A small valve and its hose clip ride on a hydraulic cylinder, and this part carries them. Datum: the cylinder's axis, and the plane of four nuts that the part seats on, facing forward.

It fits over four 9.5 mm studs on a 41.4 mm square, with nuts on both sides. A 38.1 mm gland nose stands 4.1 mm through the plane, with a 25.4 mm rod in it.

The valve's centre is 220 mm out from the axis and 14 mm behind the plane. It faces rearward, turned 15° toward the axis, on four M3 screws: 16.5 mm apart outward, 19 mm across. The clip's two M6 screws centre 182.5 mm out on the same tilted face, 13 mm apart outward and 4.8 mm across.

There is 70 mm of room across and 40 mm on the side away from the valve. A 100 N knock at the tip must not bend it for good. 200 a year.

One bent strip does the job: S235 plate, 6 mm thick and 63.5 mm wide, laser-cut and bent 15° rearward at 168 mm from the axis. The tilted pad is 65 mm long and holds both screw patterns.

The M6 threads set the thickness, since 6 mm gives them one full diameter of engagement. A 100 N knock at the tip bends the most stressed section, between the eye and the outer stud holes, by 21 N m. Its 168 mm³ sees 127 MPa against a yield of 235 MPa.

A 40 mm eye clears the gland's nose by about 1 mm all round. From the eye a 27.5 mm slot runs out through the short end, so the plate is a fork there. The slot leaves only 1.8 mm beside two of the 10.3 mm stud holes, too little to laser cleanly in this plate, so those are drilled in a jig. The pad's holes are drilled there too, then tapped.

CAD program (CadQuery, mm):

```python
"""Arm."""

from math import cos, radians, sin, tan
import cadquery as cq

INCH = 25.4
SQUARE = 2.5 * INCH
TIE_SQUARE = 41.4
PLATE_W = SQUARE
PLATE_CORNER = 1
PLATE_HOLE = 10.3
ARM_T = 6
ARM_BACK, ARM_KNEE, ARM_PAD = 30, 168, 65
ARM_ANGLE, ARM_BEND_R = 15, 8
ARM_FORK_W = 27.5
ARM_EYE_D = 40  # clears the gland's nose
PAD_HOLE_D = 3
PAD_HOLES = [(along, side * 9.5) for along in (45.3, 61.8) for side in (-1, 1)]  # from the knee, from the middle
PAD_SCREW_D = 6
PAD_SCREWS = [(8.5, 2.4), (21.5, -2.4)]
TIE_POINTS = [(a * TIE_SQUARE / 2, b * TIE_SQUARE / 2) for a, b in ((1, 1), (-1, 1), (-1, -1), (1, -1))]
PAD = cq.Plane(
    origin=(ARM_KNEE, 0, 0),
    xDir=(cos(radians(ARM_ANGLE)), 0, -sin(radians(ARM_ANGLE))),
    normal=(sin(radians(ARM_ANGLE)), 0, cos(radians(ARM_ANGLE))),
)

knee_outside = (ARM_KNEE + ARM_T * tan(radians(ARM_ANGLE / 2)), ARM_T)
tip = [PAD.toWorldCoords((ARM_PAD, 0, z)) for z in (0, ARM_T)]
arm = (
    cq.Workplane("XZ")
    .polyline([
        (-ARM_BACK, 0),
        (ARM_KNEE, 0),
        (tip[0].x, tip[0].z),
        (tip[1].x, tip[1].z),
        knee_outside,
        (-ARM_BACK, ARM_T),
    ])
    .close()
    .extrude(PLATE_W / 2, both=True)
    .edges(cq.selectors.NearestToPointSelector((ARM_KNEE, 0, 0)))
    .fillet(ARM_BEND_R)
    .edges(cq.selectors.NearestToPointSelector((knee_outside[0], 0, knee_outside[1])))
    .fillet(ARM_BEND_R + ARM_T)
)

eye = cq.Workplane("XY").circle(ARM_EYE_D / 2).extrude(ARM_T)
fork = cq.Workplane("XY").center(-ARM_BACK / 2, 0).rect(ARM_BACK, ARM_FORK_W).extrude(ARM_T)
arm = arm.cut(eye.union(fork))

tip_corners = arm.edges(cq.selectors.ParallelDirSelector(PAD.zDir))
arm = arm.edges("|Z and <X").add(tip_corners).fillet(PLATE_CORNER)

arm = (
    arm.copyWorkplane(cq.Workplane("XY", origin=(0, 0, ARM_T)))
    .pushPoints(TIE_POINTS)
    .hole(PLATE_HOLE)
)
arm = (
    arm.copyWorkplane(cq.Workplane(PAD))
    .pushPoints(PAD_HOLES)
    .circle(PAD_HOLE_D / 2)
    .cutBlind(ARM_T)
    .pushPoints(PAD_SCREWS)
    .circle(PAD_SCREW_D / 2)
    .cutBlind(ARM_T)
)

result = arm
```
